At the bottom of a drone's spray tank, a union nut draws a hose port up to a neck, and the joint between them must be tight. Measured on their common axis, the neck's mouth is a ring from 28.5 to 34 mm in diameter; the port's flange is 33.8 mm across and stops 2 mm below it, and the port's 22.6 mm boss rises into the neck. Around them the nut has a groove 38.8 mm in diameter, behind a thread 34.6 mm wide. The liquid stands up to 255 mm above, or 0.025 bar. The nut is tightened by hand with about 1 N m, the seal must stay in it when it comes off, and 2,000 are needed a year.

The pressure is tiny and so is the torque, so the seal should be soft rather than strong. Closed-cell sponge 3 mm thick closes to the 2 mm gap under a hand's force; solid rubber would hardly yield by a third.

The outside is 39.2 mm, 0.4 mm more than the nut's groove. The ring is folded in past the thread, springs out, and stays there when the nut is off. The hole is 26 mm: it clears the port's boss by 1.7 mm all round, yet reaches 1.3 mm inside the neck's bore, so the whole rim of the mouth lands on sponge even if the ring sits a little off centre.

A flat ring needs no mould. It is cut from sheet with a steel-rule die, in one stroke for both diameters.

The model, in FreeCAD:

```python
"""Outlet seal."""

import FreeCAD as App
import Part
from FreeCAD import Vector

OUTLET_D = 38
SEAL_T = 3

OUTLET_SEAL = (OUTLET_D + 1.2, 26)


def flat_seal(outer, inner):
    ring = Part.makeCylinder(outer / 2, SEAL_T)
    return ring.cut(Part.makeCylinder(inner / 2, SEAL_T))


def make_outlet_seal():
    return flat_seal(*OUTLET_SEAL)


result = make_outlet_seal()
Part.show(result)
```
